A small gearbox drives each wheel of a toy robot. Its case is open on one side, and this part closes it and carries the shafts' ends. Measure x and y from the wheel's axle, and depth from the case's rim.
- Rim: 31 mm wide and round about the axle; from y 41.5 up it is 24 to 28 mm wide, and above y 68.8 only a tab, at most 13 mm wide, runs up to its top at y 74. Wall 1.4 mm.
- 3 mm axle, turning at 200 rpm, end at depth 3.5.
- Fixed 2 mm pins at (0, 23.6), (0, 39.05) and (−3, 51.08), ends at depth 2.4. Their gears' hubs reach depth 1.2.
- 2 mm motor shaft at (2.82, 59.09), 11,500 rpm, end at depth 3.1. It must run free.
- The gear on the axle reaches depth 2.0.
- In the rim: 2.5 mm sockets, 2.1 mm deep, at (±12.9, 10.8), and pilots for 2 x 6 mm screws at (±12.3, 34.4) and (2, 70).

Pin loads stay under 10 N. The leg leaves a depth of 3.7 mm. 180,000 a year.

The cover is a bearing as well as a lid, so I mould it in acetal: the axle turns in a greased 3.2 mm bore without a bush.

It is 3.5 mm deep with 1.4 mm walls, which leaves 0.1 mm beside the axle's gear. Three bosses of 4.4 mm come up to 0.1 mm from the gears' hubs and take their thrust. The pins sit in blind 2.04 mm seats with a 1 mm floor, so they can't work their way out.

The motor's shaft ends in a 3.2 mm hole. With 0.6 mm all round, it never touches.

Two pegs, 2.4 mm across and 1.8 mm long, enter the rim's sockets. They line the pin seats up with those in the case before the three screws are driven. The screw heads lie sunk in the face, and its outer edge is bevelled by 1.1 mm.

The part in build123d (millimetres):

```python
"""Gear cover. The wheel's axle stands at x = 0, y = 26, and the case's rim at z = 0.
The cover is drawn upward from the rim and mirrored at the end, so that depth runs toward -z and the pegs toward +z."""

import math
from collections import namedtuple
from functools import cache
from itertools import accumulate
from build123d import *

def slope(degrees):
    return math.tan(math.radians(degrees))


def polar(radius, degrees, x=0.0, y=0.0):
    return x + radius * math.cos(math.radians(degrees)), y + radius * math.sin(math.radians(degrees))


DRAFT = 1.2
PLAY = 0.1  # between mouldings that locate each other
SMALL_CLEAR = 2.3
SMALL_WELL = 4.3
WHEEL_R = 26
CHEEK_R, CASE_WALL = 15.5, 1.4
COVER_FACE = 69.5
CASE_SEAM = 73
AXLE_D = 3
AXLE_BORE = 3.2
MODULE = 0.5
MESH_PULL = 0.1  # the small shafts stand close, since the load parts their gears by the running play
AXLE_LIFT = (AXLE_BORE - AXLE_D) / 2  # the robot's weight lifts the axle toward the idler by this much
PINION, FIRST_WHEEL, FIRST_PINION, SECOND_WHEEL, SECOND_PINION, IDLER, OUTPUT = (8, 0.4), (32, -0.4), (10, 0.4), (40, -0.4), (12, 0.3), (50, -0.3), (44, 0.3)
MESHES, MESH_ROOM = ((OUTPUT, IDLER, 90), (IDLER, SECOND_PINION, 90), (SECOND_WHEEL, FIRST_PINION, 104), (FIRST_WHEEL, PINION, 54)), (AXLE_LIFT, -MESH_PULL / 2, -MESH_PULL, -MESH_PULL)
CENTRES = [(MODULE * (wheel[0] + pinion[0]) / 2 + room, heading) for (wheel, pinion, heading), room in zip(MESHES, MESH_ROOM)]
SHAFTS = list(accumulate(CENTRES, lambda at, step: polar(*step, *at), initial=(0, WHEEL_R)))
AXLE_AT, IDLER_AT, SECOND_AT, FIRST_AT, MOTOR_AT = SHAFTS
GEAR_BASE = 71.8
PIN_SEAT = 2.04
PIN_BOSS = 4.4
PIN_FLOOR = 1
CASE_OUTLINE = ((-CHEEK_R, WHEEL_R - CHEEK_R, 15.1), (CHEEK_R, WHEEL_R - CHEEK_R, 15.1), (CHEEK_R, 63.5), (13, 67.5), (13, 77), (14.9, 80), (14.9, 94.8), (8.5, 94.8), (4.5, 100), (-0.5, 100),
                (-4.5, 94.8), (-9.2, 94.8), (-9.2, 87), (-13.4, 82), (-13.4, 67.5), (-CHEEK_R, 63.5))
COVER_SCREWS, COVER_PEGS = ((-12.3, 60.4), (12.3, 60.4), (2, 96)), ((-12.9, 36.8), (12.9, 36.8))
SHAFT_HOLE = 3.2


def inset(outline, w):
    """A polygon moved inward by w (one size, or one for each side), corners mitred."""
    sizes = w if isinstance(w, list) else [w] * len(outline)
    turn = math.copysign(1, sum(a[0] * b[1] - b[0] * a[1] for a, b in zip(outline, [*outline[1:], outline[0]])))
    moved = []
    for k, p in enumerate(outline):
        here = Vector(p[0], p[1])
        a, b = (here - Vector(*outline[k - 1][:2])).normalized(), (Vector(*outline[(k + 1) % len(outline)][:2]) - here).normalized()
        bend = a.cross(b).Z
        shift = (b * sizes[k - 1] - a * sizes[k]) * (turn / bend) if abs(bend) > 0.3 else Vector(-a.Y - b.Y, a.X + b.X) * (turn * (sizes[k - 1] + sizes[k]) / 2 / (1 + a.dot(b)))
        moved.append((p[0] + shift.X, p[1] + shift.Y, *(max(c - turn * sizes[k] * bend / (1 + a.dot(b)), 0.3) for c in p[2:])))
    return moved


def rim(outline, place):
    """A closed wire through an outline's corners, each put in space by place(x, y). A third number rounds its corner by that much along each side."""
    corners, marks = [Vector(place(*p[:2])) for p in outline], []
    for k, (p, c) in enumerate(zip(outline, corners)):
        sides = [q - c for q in (corners[k - 1], corners[(k + 1) % len(corners)])]
        marks.append([c + s.normalized() * min(p[2], *(0.49 * t.length for t in sides)) for s in sides] if len(p) > 2 else [c, c])
    edges = []
    for k, (a, b) in enumerate(marks):
        edges += ([Edge.make_tangent_arc(a, corners[k] - a, b)] if len(outline[k]) > 2 else []) + [Edge.make_line(b, marks[(k + 1) % len(marks)][0])]
    return Wire(edges)


def slab(outline, z0, z1, w=0.0, draft=DRAFT, bevel=0.0):
    """The outline raised from z0 to z1 less w. It narrows upward by draft (a pocket, with draft below 0, widens), and its top edge may be bevelled."""
    top = z1 - w
    levels = [(z0, 0), (top - bevel, 0), (top, bevel)] if bevel else [(z0, 0), (top, 0)]
    return Solid.make_loft([rim(inset(outline, w + more + (z - z0) * slope(draft)), lambda x, y: (x, y, z)) for z, more in levels], ruled=True)


def turned(profile, at=(0, 0, 0), along=(0, 0, 1)):
    """A solid of revolution from (radius, height) points; it is closed along its axis."""
    place = Plane(at, z_dir=along, x_dir=(0, 0, -1) if abs(along[2]) < 0.5 else (*polar(1, 200), 0))
    points = [(0, profile[0][1]), *profile, (0, profile[-1][1])]
    points = [p for p, q in zip(points, [None, *points]) if p != q]
    return Solid.revolve(Face(Wire.make_polygon([place.from_local_coords((r, 0, z)) for r, z in points])), 360, Axis(at, along))


def post(x, y, d, z0, z1, draft=DRAFT / 2):
    """A round post or core pin, d across at z0, that narrows toward z1 (widens, with draft below 0)."""
    return turned([(d / 2, z0), (d / 2 - abs(z1 - z0) * slope(draft), z1)], (x, y, 0))


def hole(x, y, d, z0, z1):
    """A short, straight hole or seat."""
    return post(x, y, d, z0, z1, 0)


Moulding = namedtuple("Moulding", "skin room pegs", defaults=((),))


@cache
def gear_cover():
    deep = CASE_SEAM - COVER_FACE
    with BuildPart() as skin:
        add(slab(CASE_OUTLINE, 0, deep, draft=DRAFT / 2, bevel=1.1))
        for x, y in COVER_SCREWS:
            add(turned([(SMALL_CLEAR / 2, -1), (SMALL_CLEAR / 2, 1.6), (SMALL_WELL / 2, 1.6), (SMALL_WELL / 2, 5)], (x, y, 0)), mode=Mode.SUBTRACT)
    with BuildPart() as room:
        add(slab(CASE_OUTLINE, 0, deep, CASE_WALL, DRAFT / 2, 0.3))
        add([hole(x, y, SMALL_WELL + 2.1, -1, 5) for x, y in COVER_SCREWS], mode=Mode.SUBTRACT)
        for at in (IDLER_AT, SECOND_AT, FIRST_AT):
            add(hole(*at, PIN_BOSS, CASE_SEAM - GEAR_BASE + PLAY, 5), mode=Mode.SUBTRACT)
            add(hole(*at, PIN_SEAT, 0.5, deep - PIN_FLOOR))
        add([hole(*AXLE_AT, AXLE_BORE, 1, deep + 1), hole(*MOTOR_AT, SHAFT_HOLE, 1, deep + 1)])
    # Two pegs enter the case's rim and line the pin bores up
    pegs = [hole(x, y, 2.4, -1.8, 0) for x, y in COVER_PEGS]
    return Moulding(skin.part, room.part.cut(*(hole(x, y, 3.2, -1, 5) for x, y in COVER_PEGS)), pegs)


moulding = gear_cover()
mirrored = True

with BuildPart() as piece:
    add(moulding.skin)
    add(moulding.room, mode=Mode.SUBTRACT)
    if moulding.pegs:
        add(list(moulding.pegs))
    if mirrored:
        mirror(about=Plane.XY, mode=Mode.REPLACE)

result = piece.part
```
